On each side of a push-along toy a small gear spins to show children how gearing works; it drives nothing. It is driven by an ABS gear with 18 lens-shaped teeth, 128 mm over the tips and 106 mm at the root, on an axis 80 mm away, and must turn three times as fast, up to about 110 rpm either way. It turns on an acetal spool 20.6 mm across, between flanges 25.5 mm across and 12.4 mm apart, each 1.8 mm thick. Taking the inner flange's outer face as zero, the large gear's teeth lie at 4 to 15.5 mm. The teeth are coarse and may be dusty, yet must not lock. It runs dry and indoors, and 100,000 are needed a year.

Three times the speed of an 18-tooth gear takes six teeth. Tips of 50 mm stay 2 mm off the large gear's root, and a 28 mm hub stays 2 mm off its tips.

With so few teeth, contact starts early, on the pinion's tip, and high friction could lock the pair; I estimate the limit at about 0.4. So the material is PP, which slides better on ABS than ABS would. Each tooth has a shoulder about 10 mm wide and narrows to a rounded tip, which leaves generous backlash. Running with dust is still to be tested.

The bore is 21 mm, 0.4 mm over the spool, and 12 mm long between flanges 12.4 mm apart. The outer flange lies in a recess, so the hub can be 14 mm wide and end flush with it. The teeth, 11 mm wide, lie 3.5 to 14.5 mm from the inner flange's outer face.

It is injection moulded in one piece, with the teeth hollow from the back to avoid sink marks.

CAD program (build123d, mm):

```python
"""Pinion. The teeth stand on z = 0, in the middle of the hub; the outer flange of the spool lies in its recess."""

from math import radians, tan
from build123d import *

BREAK = 0.3  # a broken edge
WALL = 1.8
DRAFT = 0.7
SLANT = tan(radians(DRAFT))
FIT_PLAY = 0.1  # all round a piece that another only locates
RUN_PLAY = 0.2  # all round a piece that turns
PINION_TEETH = 6
PINION_D, PINION_HUB_D, PINION_W = 50, 28, 14
PINION_TOOTH = [(12, 3.5), (19.5, 5.3), (PINION_D / 2, 1.5)]  # radius and half width at the root, the shoulder and the tip
PINION_POCKET = [(14.3, 2.4), (19, 3.5), (23, 0.8)]  # the same of the hollow in its back
PINION_SHOULDER_R, PINION_TIP_R = 5, 1
PINION_TOOTH_W, PINION_TOOTH_EDGE = 11, 0.8
ADAPTER_D, ADAPTER_L = 20.6, 8  # two like halves make the spool that a pinion idles on
FLANGE_D, FLANGE_T = 25.5, 1.8
PINION_SEAT = 2 * (ADAPTER_L - FLANGE_T - RUN_PLAY)


def profile(points, plane=Plane.XZ):
    """A closed outline through the points (u, v); a third number rounds that corner."""
    with BuildSketch() as sketch:
        with BuildLine():
            Polyline(*[p[:2] for p in points], close=True)
        make_face()
        for u, v, *radius in points:
            if radius:
                fillet(sketch.vertices().sort_by_distance((u, v, 0))[0], radius[0])
    return plane * sketch.sketch


def turned(points):
    """The profile (radius, height) revolved about Z."""
    with BuildPart() as body:
        revolve(profile(points), Axis.Z)
    return body.part


def drafted(outline, height, edge):
    """The outline raised with draft, its top edge rounded."""
    with BuildPart() as body:
        extrude(outline, height, dir=(0, 0, 1), taper=DRAFT)
        fillet(body.edges().group_by(Axis.Z)[-1], edge)
    return body.part


def pinion_tooth():
    root, shoulder, tip = PINION_TOOTH
    flank = [root, (*shoulder, PINION_SHOULDER_R), (*tip, PINION_TIP_R)]
    return profile([*[(x, -y, *radius) for x, y, *radius in flank], *flank[::-1]], Plane.XY)


hub, bore, recess = PINION_HUB_D / 2, ADAPTER_D / 2 + RUN_PLAY, FLANGE_D / 2 + RUN_PLAY
back = (PINION_TOOTH_W - PINION_W) / 2
seat, front = back + PINION_SEAT, back + PINION_W
with BuildPart() as pocket:
    extrude(profile([*[(x, -y) for x, y in PINION_POCKET], *PINION_POCKET[::-1]], Plane.XY), PINION_TOOTH_W - WALL, dir=(0, 0, 1), taper=DRAFT)
with BuildPart() as pinion:
    add(turned([(0, back), (hub, back, BREAK), (hub + front * SLANT, 0), (hub, front, BREAK), (0, front)]))
    with PolarLocations(0, PINION_TEETH):
        add(drafted(pinion_tooth(), PINION_TOOTH_W, PINION_TOOTH_EDGE))
        add(pocket.part, mode=Mode.SUBTRACT)
    add(turned([(0, back), (bore, back), (bore + PINION_SEAT * SLANT, seat), (recess, seat), (recess + FIT_PLAY, front), (0, front)]), mode=Mode.SUBTRACT)

result = pinion.part
```
